Each side of our treadmill base has an upright that carries one end of the machine's main cross shaft. Please design that upright.

Heights are from the floor. Below it lies a foot plate, 170 x 86 mm, with its top at 18 mm. Above it lies a head plate of the same size, with its underside at 278 mm. The block that holds the shaft's end is bolted on that head plate, with the shaft's axis at 375 mm. A 3 mm sheet wall runs along the inner side, and the cover leaves 95 mm of depth from that wall. The head plate touches the wall; the foot plate stands 3 mm off it, clear of the bend at the wall's foot.

At worst the shaft pushes 15 kN lengthwise along the machine, in either direction, and 7 kN down. The plates' long side lies in that lengthwise direction. Indoor use, dry. We need 50 a year.

The lengthwise push governs. At the foot it makes 15 kN x (375 - 18) mm = 5.4 kN m, while 7 kN down is small for any section that stands this.

A rectangular hollow section of 140 x 80 x 4 mm in S235, with its long side along the push, has a section modulus of about 61,000 mm³. The stress is 88 MPa, without counting help from the wall. The section is smaller than both plates and fits the 95 mm of depth, and its flat side lies against the sheet wall for welding. That side overhangs the foot plate by 3 mm, so at the foot the column is welded to the plate on its other three sides only. Without the whole inner side the section modulus is still about 47,900 mm³, and the stress 112 MPa, under half the yield strength.

Sawn square to 260 mm, it fills the space between the plates exactly. It needs no holes, because the block's screws end in the head plate. It is coated together with the side frame.

The part in FreeCAD (millimetres):

```python
"""Column, drawn upright from its lower end, which stands 18 above the floor. x runs lengthwise along the machine."""

import FreeCAD as App
import Part
from FreeCAD import Vector

PIVOT_Z = 375  # pitch axis, cross shaft and roller axes
WALL_T = 3
COLUMN, COLUMN_PLATE = (140, 80, 4), (170, 86, 15)
BLOCK_DOWN = 80
BLOCK_SHIM = 2  # chosen so that the cross shaft lies level
BLOCK_SEAT = PIVOT_Z - BLOCK_DOWN
COLUMN_TOP = BLOCK_SEAT - BLOCK_SHIM
COLUMN_L = COLUMN_TOP - WALL_T - 2 * COLUMN_PLATE[2]


def rounded_bar(w, h, r, length):
    """Upright bar centred on the z axis, with its four long edges rounded."""
    bar = Part.makeBox(w, h, length, Vector(-w / 2, -h / 2, 0))
    upright = [e for e in bar.Edges if abs(e.CenterOfMass.z - length / 2) < 0.001]
    return bar.makeFillet(r, upright)


def box_section(w, h, wall, length):
    """Cold-formed hollow section to EN 10219: the outside corners have twice the wall."""
    outside = rounded_bar(w, h, 2 * wall, length)
    inside = rounded_bar(w - 2 * wall, h - 2 * wall, wall, length)
    return outside.cut(inside)


result = box_section(*COLUMN, COLUMN_L)
Part.show(result)
```
